Four of these run under the front of every cart, so 200 a year: the metal body of a caster wheel. Outside it takes a bonded polyurethane tyre with a 210 mm bore, 90 wide. Inside run two sealed ball bearings, 50 x 90 x 20, their outer faces flush with the wheel's faces. Between the bearings sits a loose steel sleeve of 80 mm diameter and 50 length, which spaces the inner rings.

The wheels stand in pairs with 10 mm between them, so nothing may stick out of the faces. Each wheel bears up to 21.5 kN and rolls at 26 rpm. It is also pushed sideways when the loaded caster swivels. The outer rings turn with the wheel and must not creep.

Turned from solid bar, nearly half of a 210 mm blank would end up as chips. At 200 a year a sand casting in steel pays, and it is then turned on both sides for tyre and bearings.

The shape is a hub, a rim and one web in the middle. The web is 24 thick, which carries the load straight down and stands up to the sideways push. The hub is 122 across beside the web and the rim is 16 thick there. Both taper by 3° towards the faces, so that the pattern draws from the sand, and 8 mm fillets join them to the web.

The bearing seats are bored to 89.975 and 20 deep, a light press that keeps the outer rings from creeping. Between them the bore narrows to 82. That gives each ring a shoulder 4 mm high and leaves 1 mm round the spacer sleeve. All faces end at 90 mm, flush with the tyre.

The part in build123d (millimetres):

```python
"""Caster wheel core."""

import math
from build123d import *

CORE_DRAFT = 3
CORE_FILLET = 8
CASTER_W = 90
CASTER_CORE_D = 210
CASTER_RIM_IN_D = 178
CASTER_HUB_D = 122
CASTER_WEB = 24
BALL_OD = 90
BALL_W = 20
BALL_SHOULDER = 82
RING_TIGHT = 0.025


def rounded(points, radii):
    """A polygon with the corners of the given numbers rounded."""
    with BuildSketch() as outline:
        area = sum(a[0] * b[1] - a[1] * b[0] for a, b in zip(points, [*points[1:], points[0]]))
        Polygon(*(points if area > 0 else points[::-1]), align=None)
        for number, radius in radii.items():
            fillet(outline.vertices().sort_by_distance((*points[number], 0))[0], radius)
    return outline.sketch


def core_outline(outside, width, rim_in, hub, hub_length, web):
    """The half section of a wheel core from the hub's lower face over the rim to its upper face."""
    slope = math.tan(math.radians(CORE_DRAFT))
    half = [(hub / 2 - slope * (hub_length - web) / 2, hub_length / 2), (hub / 2, web / 2), (rim_in / 2, web / 2), (rim_in / 2 + slope * (width - web) / 2, width / 2), (outside / 2, width / 2)]
    return [*((r, -z) for r, z in half), *reversed(half)]


CORE_FILLETS = dict.fromkeys((1, 2, 7, 8), CORE_FILLET)
CASTER_CORE = (CASTER_CORE_D, CASTER_W, CASTER_RIM_IN_D, CASTER_HUB_D, CASTER_W, CASTER_WEB)


def caster_bore():
    """One side, from the face inwards."""
    r, h = (BALL_OD - RING_TIGHT) / 2, CASTER_W / 2
    return [(r + 1, h), (r, h - 1), (r, h - BALL_W), (BALL_SHOULDER / 2, h - BALL_W)]


profile = [*core_outline(*CASTER_CORE), *caster_bore(), *((r, -z) for r, z in reversed(caster_bore()))]
radii = CORE_FILLETS

with BuildPart() as part:
    with BuildSketch(Plane.XZ):
        add(rounded(profile, radii or {}))
    revolve(axis=Axis.Z)

result = part.part
```
